The drone's camera sits on a thin tray above two round bars that run from side to side. Two of these blocks, one near each end of the tray, carry it on the bars: 300 a year.

Origin is midway between the bars, at the height of their axes. The bars are 7.94 mm across and lie 20 mm ahead and 20 mm behind. The tray's underside is 14.5 mm up, with M3 screws coming down straight above each bar. To balance the camera sideways, the user slides tray and blocks along the bars and then locks them. The lock must be reachable from front and rear with the camera on, and mustn't let the tray creep with the rotors' vibration. In a hard landing each block is pressed down with about 100 N.

The block has to slide freely on two bars at once, so both bores belong in one piece. I mill it from aluminium, 8 mm thick, and ream the bores to 8 mm. That leaves 0.06 mm of play on the bars.

It is a low bridge, 56 mm long. A boss surrounds each bar, and a web 5 mm high joins them under the tray; the space between the bosses is cut away for weight. The tray lies on the whole top, so the web carries part of the 100 N to the bosses, besides keeping them in line. Even with all of it midway between the bars, which are 40 mm apart, the bending moment is 1000 N mm. That puts 30 MPa on the web's 8 x 5 mm section, and 6061-T6 aluminium yields at about 240.

An M3 set screw in each end, at the bars' height, presses on its bar and is reached from front or rear. There are 4 mm of metal for its thread. Vibration can back a dry screw out, so each gets a drop of removable threadlocker, renewed whenever the tray has been moved. The tray's screw holes are 7 mm deep and stop about 3.5 mm above the bores, so a screw can't touch a bar.

The model, in build123d:

```python
"""Tray block. Slides on the two cross bars to balance the camera, and is locked by a set screw in each end.
X points to the rear, Y up to the tray, and Z along the bars. BAR_Z and CAMERA_Z are heights from the camera's tilt axis."""

from build123d import *

PLATE = 1.52
M3 = 3
WINDOW_R = 3.5
BAR_Y = 20
BAR_Z = -54
CAMERA_Z, CAMERA_PAD = -36, (52, 40, 2)  # the camera's base, and the rubber under it
TRAY_Z = CAMERA_Z - CAMERA_PAD[2]
TRAY_BLOCK_T = 8
TRAY_BLOCK_BOSS = 8
TRAY_BLOCK_FOOT = 5.5
TRAY_SCREW_Y = 20
TRAY_THREAD = 5.5


def both_sides(points):
    """A closed outline from its right half."""
    return [*points, *((-x, y) for x, y in reversed(points) if x)]


def rounded(points, radius):
    """A polygon with all its corners rounded."""
    turning = sum(a[0] * b[1] - a[1] * b[0] for a, b in zip(points, [*points[1:], points[0]]))
    with BuildSketch() as outline:
        Polygon(*(points if turning > 0 else points[::-1]), align=None)
        fillet(outline.vertices(), radius)
    return outline.sketch


TRAY_BLOCK_H = TRAY_Z - PLATE - BAR_Z

half, foot = BAR_Y + TRAY_BLOCK_BOSS, -TRAY_BLOCK_FOOT
with BuildPart() as block:
    with BuildSketch():
        add(rounded(both_sides([(BAR_Y - TRAY_BLOCK_BOSS - 2, TRAY_BLOCK_H - 5), (BAR_Y - TRAY_BLOCK_FOOT - 1, foot), (half, foot), (half, TRAY_BLOCK_H)]), WINDOW_R))
        with Locations((-BAR_Y, 0), (BAR_Y, 0)):
            Circle(4, mode=Mode.SUBTRACT)
    extrude(amount=TRAY_BLOCK_T / 2, both=True)
    with Locations(*(Plane((k * TRAY_SCREW_Y, TRAY_BLOCK_H, 0), z_dir=(0, 1, 0)) for k in (-1, 1))):
        Hole(M3 / 2, TRAY_THREAD + 1.5)
    with Locations(*(Plane((k * half, 0, 0), z_dir=(k, 0, 0)) for k in (-1, 1))):
        Hole(M3 / 2, TRAY_BLOCK_BOSS)

result = block.part
```
